A bearing housing on a drone's gimbal is built from two 2 mm aluminium plates. Tube collars tie them at one end. At the free corner they need a distance piece to keep them parallel.

Requirements:
- Inner faces of the plates 30 mm apart.
- Position: 21 mm in front of the bearing axis and 4 mm above it. The bearing's cartridge, 21 mm in diameter, lies on that axis.
- Each plate has a 3.2 mm hole there, for an M3 × 8 screw from outside.
- The screws clamp with about 1 kN.
- On one of the two housings a small cable tie goes round the piece, so it should have no sharp edges.
- Each plate can be taken off while the other stays on.
- Outdoor use; 60 a year.

This is a plain round post, 30 mm long and 6 mm in diameter, faced and tapped on the lathe from 6061 bar. A hexagon would give a spanner grip, but its corners would press into the cable tie.

The diameter follows from the clamping force. With a 0.3 mm chamfer and a 3.2 mm hole in the plate, 15 mm² of the end face bears. At 1 kN that is 67 MPa, well under the metal's 276. It also leaves almost 8 mm to the bearing cartridge.

Each end has its own M3 thread, 8 mm deep in a 10 mm hole. An M3 × 8 screw passes 2 mm of plate and takes 6 mm, two diameters. A thread right through would add 14 mm of tapping for nothing. Either screw can come out without disturbing the other.

The model, in build123d:

```python
"""Standoff."""

from build123d import *

CLAMP_H = 15
TAP_DRILL = 2.5
TAP_DEPTH = 8
DRILL_DEPTH = 10
POST_D = 6


def section(points):
    """The half section (r, z) of a round piece."""
    return Face(Wire.make_polygon([(r, 0, z) for r, z in points]))


def solid_section(outside):
    return section([(0, outside[0][1]), *outside, (0, outside[-1][1])])


def rod(d, z0, z1, mode=Mode.ADD):
    with Locations((0, 0, min(z0, z1))):
        Cylinder(d / 2, abs(z1 - z0), align=(Align.CENTER, Align.CENTER, Align.MIN), mode=mode)


def bore(d, z0, z1):
    rod(d, z0, z1, Mode.SUBTRACT)


def tapped(z, way, depth=TAP_DEPTH):
    """A blind M3 hole from z, up (1) or down (-1)."""
    bore(3, z, z + way * depth)
    bore(TAP_DRILL, z, z + way * (depth + DRILL_DEPTH - TAP_DEPTH))


def step(d, z0, z1, low=0.0, high=0.0):
    """One diameter of a turned outside, with its chamfers."""
    r = d / 2
    return [(r - low, z0)] * bool(low) + [(r, z0 + low), (r, z1 - high)] + [(r - high, z1)] * bool(high)


def post_outside(length):
    return step(POST_D, 0, length, 0.3, 0.3)


length = 2 * CLAMP_H

with BuildPart() as p:
    revolve(solid_section(post_outside(length)), Axis.Z)
    if length < 2 * DRILL_DEPTH:
        Hole(3 / 2)
    else:
        tapped(0, 1)
        tapped(length, -1)

result = p.part
```
